A spraying drone carries each rotor on a tube that is held between two flat frame plates. This part holds the tube; two of them share each arm.

Requirements, measured from the tube's axis:
- The plates' inner faces lie 23 mm above and below. Each plate is 2 mm thick and has 4.5 mm holes 25 mm to either side.
- The tube is drawn, 40 ±0.15 mm. It is pushed in from outside after both plates are on, then gripped without play, and can be released again.
- The parts must stay in place on the lower plate before the upper one is fitted.
- The two stand 104 and 157 mm from the drone's centre. A rotor lifts with 140 N at 815 mm, which puts 1.9 kN upward on the outer part and 1.7 kN downward on the inner.
- Dry, inside a closed body.
- 2,400 a year.

The tube may vary by 0.3 mm, so a plain bore would rattle or jam. I make a one-piece ring, bored 40.2 mm and slit on one side. The smallest tube needs the ring to close by π x 0.35 = 1.1 mm, and the slit is 3 mm wide.

The block is 60 mm wide, 46 high and 10 thick, so it also spaces the plates. The 1.9 kN bears on 40 x 10 mm, under 5 MPa.

At each side the upper half has a 4.5 mm clearance hole and the lower half an M4 thread. Screws from the lower plate hold the ring during assembly. Long bolts from the upper plate enter the same threads from above, and the one on the slit's side draws it shut. A 0.5 mm lead-in on the outer face guides the tube.

The ring is milled, bored and slit lying flat in 6061-T6, then drilled from the plates' sides, tumbled and anodised.

CAD program (build123d, mm):

```python
"""Root clamp. A ring about the tube's axis, slit on one side. It is screwed to the bottom plate by itself; the bolts from the top plate draw it shut, at 2 N m."""

from build123d import *

CLEAR = {3: 3.4, 4: 4.5, 5: 5.5, 6: 6.6}
LEAD_IN = 0.5
PLATE_GAP = 46
CLAMP_W = 60
CLAMP_T = 10
CLAMP_SLIT = 3
CLAMP_BOLT_Y = 25
TUBE_BORE = 40.2
SIDES = (1, -1)
X = Vector(1, 0, 0)
Z = Vector(0, 0, 1)
UP = (Align.CENTER, Align.CENTER, Align.MIN)


def aim(at, way):
    """A place whose z points along way."""
    return Plane(origin=at, z_dir=way).location


def rod(d, at, way, length, mode=Mode.ADD):
    with Locations(aim(at, way)):
        Cylinder(d / 2, length, align=UP, mode=mode)


def drill(d, at, way, depth):
    rod(d, at, way, depth, Mode.SUBTRACT)


def lead_in(d, at, way, size=LEAD_IN):
    with Locations(aim(at, way)):
        Cone(d / 2 + size, d / 2, size, align=UP, mode=Mode.SUBTRACT)


def block(x0, x1, y0, y1, z0, z1, mode=Mode.ADD):
    with Locations((min(x0, x1), min(y0, y1), min(z0, z1))):
        Box(abs(x1 - x0), abs(y1 - y0), abs(z1 - z0), align=Align.MIN, mode=mode)


half = PLATE_GAP / 2
with BuildPart() as clamp:
    Box(CLAMP_T, CLAMP_W, PLATE_GAP)
    drill(TUBE_BORE, (-CLAMP_T, 0, 0), X, 2 * CLAMP_T)
    lead_in(TUBE_BORE, X * CLAMP_T / 2, -X)
    block(-CLAMP_T, CLAMP_T, 0, CLAMP_W, -CLAMP_SLIT / 2, CLAMP_SLIT / 2, Mode.SUBTRACT)
    for s in SIDES:
        drill(CLEAR[4], (0, s * CLAMP_BOLT_Y, half), -Z, half)
        drill(4, (0, s * CLAMP_BOLT_Y, -half), Z, half)

result = clamp.part
```
